- Body of an electric cylinder that moves an exoskeleton's ankle. It holds the motor and takes the screw's thrust: 3,000 N at peak, both ways.
- Datum: lower end face; heights go up from it.
- Below: a guide tube with a 56 mm flange, whose 30 mm pilot enters 2 mm; four M3 on a 50 circle, 45 degrees off the brake's lead.
- Thrust bearing, 30 across and 14 wide, from 2 to 16.
- Encoder board, 41.4 across, lying at 18.
- Stator, 44 across, bonded in, its stack from 28 to 56.
- Above: a brake with a 56 mm flange at 61, a 44 mm pilot 0.8 long, and four M3 on the same circle, at the same angles.
- Motor and encoder leads leave downward in two 5 mm bushes, 18.5 from the axis and 16 degrees to each side; the brake's lead passes right through, midway between them and 25 from the axis, in a 3.1 mm bush at the lower end.
- Indoors, warm from the motor. 800 a year.

Everything here shares one axis, so the part is turned from 6061-T6 bar, 56 mm across to match both flanges and 61 mm long. The holes are drilled on the mill, and it is anodised. Aluminium also carries the stator's heat outward.

The bores step from both ends: 30 mm for the bearing from below, 44 mm for the stator from above, and 42 mm between the stator's stop and the encoder. A lip 2 mm thick, with a 26 mm hole, stops the bearing. Under a 3,000 N push it shears at 3,000 / (π x 30 x 2) = 16 MPa. A pull goes into the guide tube's four M3 screws, 750 N each.

The wall round the stator is 6 mm, which leaves about 1.4 mm on each side of the brake lead's hole. The other two lead holes pass 0.95 mm from the bearing's seat, and only 0.45 mm from the chamfer at its mouth. That is the thinnest wall, so the drilling has to be true.

The part in CadQuery (millimetres):

```python
"""Actuator housing. Its lower end face, the datum, lies at z = -101: a height in the brief is z + 101."""

import math
import cadquery as cq

PITCH = {3: 0.5, 4: 0.7, 5: 0.8, 6: 1, 8: 1.25, 10: 1.5}
CORE = {3: 2.5, 4: 3.3, 5: 4.2, 6: 5, 8: 6.8, 10: 8.5}
LEAD_IN = 0.5
CYLINDER_R = 28
CYLINDER_CIRCLE = 50
CYLINDER_Z = (-101, -40)
SMALL_STATOR = (44, 26)
SMALL_STACK = (-73, -45)
THRUST_BEARING = (10, 30, 14)
THRUST_Z = -99
ACTUATOR_LEADS = (18.5, 16)
LEAD_BUSH = (4.2, 5, 22)
BRAKE_LEAD_HOLE = (25, 0)
BRAKE_LEAD_D = 3.2


def polar(r, angle):
    return r * math.cos(math.radians(angle)), r * math.sin(math.radians(angle))


def circle_of(d, count, start=0):
    return [polar(d / 2, start + 360 * k / count) for k in range(count)]


def both(points):
    """The points, and their mirror images across the x axis."""
    return [(x, s * y) for x, y in points for s in (1, -1)]


def rods(d, z0, z1, at):
    return cq.Workplane("XY", origin=(0, 0, z0)).pushPoints(at).circle(d / 2).extrude(z1 - z0)


def tap(m, mouth, end, at):
    """A blind thread, drilled three pitches deeper."""
    drilled = end + math.copysign(3 * PITCH[m], end - mouth)
    return rods(m, mouth, end, at).union(rods(CORE[m], mouth, drilled, at))


FLANGE_HOLES = circle_of(CYLINDER_CIRCLE, 4, 45)
ACTUATOR_LEAD_HOLES = both([polar(*ACTUATOR_LEADS)])
ENCODER_FLOOR = THRUST_Z + THRUST_BEARING[2] + 2

(low, high), r, race = CYLINDER_Z, SMALL_STATOR[0] / 2, THRUST_BEARING[1] / 2

result = (
    cq.Workplane("XZ")
    .polyline([
        (race + LEAD_IN, low),
        (CYLINDER_R, low),
        (CYLINDER_R, high),
        (r + LEAD_IN, high),
        (r, high - LEAD_IN),
        (r, SMALL_STACK[0]),
        (r - 1, SMALL_STACK[0]),
        (r - 1, ENCODER_FLOOR),
        (race - 2, ENCODER_FLOOR),
        (race - 2, ENCODER_FLOOR - 2),
        (race, ENCODER_FLOOR - 2),
        (race, low + LEAD_IN),
    ])
    .close()
    .revolve(360, (0, 0, 0), (0, 1, 0))
    .cut(tap(3, high, high - 11, FLANGE_HOLES))
    .cut(tap(3, low, low + 8.5, FLANGE_HOLES))
    .cut(rods(LEAD_BUSH[1] + 0.1, low, ENCODER_FLOOR, ACTUATOR_LEAD_HOLES))
    .cut(rods(BRAKE_LEAD_D, low, high, [BRAKE_LEAD_HOLE]))
)
```
